- Seat for an adjustable calf-pad arm on the side of a leg-rest channel.
- The channel's side is 30 mm high, with an 11.5 mm slot along it behind 3 mm lips. The seat slides along the slot and mustn't turn in it.
- An M8 screw, square to the side, passes through arm and seat into a nut behind the lips and clamps all of them.
- The arm's face has a 13 mm pilot, 3.3 mm long, and a ring of 48 teeth, 0.7 mm high, between radii of 12 and 14.6 mm. In mesh, the faces of arm and seat stand 0.8 mm apart. It must be settable in steps of 7.5 degrees.
- Load: 120 N at the pad, 70 mm along the arm and 64 mm out from the channel.
- Set by hand tools, in splash water. 4,000 a year.

The pad's load twists the arm with 120 × 70 = 8.4 N m. Friction under one screw is a poor answer to that, so the seat has 48 matching teeth: at their mean radius of 13.3 mm they share 630 N.

Teeth, pilot recess and tongue all lie along one direction of draw, so a die-casting in A380 forms them with no machining. Cutting 48 teeth on each of 4,000 pieces would cost far more.

The plate is 34 × 29 × 3 mm and spreads the 7.6 N m of tilting over nearly the whole height of the channel's side. On its back a tongue 11.3 mm wide fits the slot. It is 2 mm deep, so it can't reach the nut behind the 3 mm lips. A 30 mm hub lifts the teeth 2.5 mm off the plate, and the recess, 2.8 mm deep, centres the arm.

The model, in CadQuery:

```python
"""Calf base."""

import math
import cadquery as cq

FLOAT = 0.2
SLOT_W = 11.5
BASE_L, BASE_H, BASE_T, BASE_BOSS, TONGUE = 34, 29, 3, 2.5, 2
HUB_D = 30
SERRATIONS, SERRATION_H, SERRATION_W, SERRATION_R = 48, 0.8, 1.55, (12, 14.6)
PILOT_D = 13
PILOT_L = 3.3
DRAFT = 1.5
SLOPE = math.tan(math.radians(DRAFT))
BASE_TOP = BASE_T + BASE_BOSS


def cone(d, at, way, length, slope=-SLOPE):
    return cq.Workplane(
        obj=cq.Solid.makeCone(d / 2, d / 2 + slope * length, length, cq.Vector(*at), cq.Vector(*way))
    )


def drafted(profile, z0, z1, draft=DRAFT):
    """A prism that narrows from z0 to z1."""
    return (
        cq.Workplane("XY", origin=(0, 0, z0))
        .workplane(invert=z1 < z0)
        .placeSketch(profile)
        .extrude(abs(z1 - z0), taper=draft)
    )


def serrations(z):
    """A ring of teeth that stand on the face at z."""
    w, (inner, outer) = SERRATION_W / 2, SERRATION_R
    tooth = (
        cq.Workplane("YZ")
        .polyline([(-w, 0), (w, 0), (0.1, SERRATION_H - 0.1), (-0.1, SERRATION_H - 0.1)])
        .close()
        .extrude(outer - inner)
        .val()
    )
    return (
        cq.Workplane("XY", origin=(0, 0, z))
        .polarArray(inner, 0, 360, SERRATIONS)
        .eachpoint(lambda loc: tooth.moved(loc), True)
    )


def oblong(length, width, r):
    return cq.Sketch().rect(length, width).vertices().fillet(r).reset()


base = (
    drafted(oblong(BASE_L, BASE_H, 3), 0, BASE_T)
    .faces(">Z")
    .edges()
    .fillet(0.8)
    .union(drafted(oblong(BASE_L - 4, SLOT_W - FLOAT, 1), 0, -TONGUE))
    .union(cone(HUB_D + 0.3, (0, 0, 0), (0, 0, 1), BASE_TOP))
    .union(serrations(BASE_TOP))
    .cut(cone(PILOT_D + 0.3, (0, 0, BASE_TOP), (0, 0, -1), PILOT_L - 0.5))
    .cut(cone(8.8, (0, 0, BASE_TOP), (0, 0, -1), BASE_TOP))
    .cut(drafted(oblong(10, 14, 1), -TONGUE, 0))
)

result = base
```
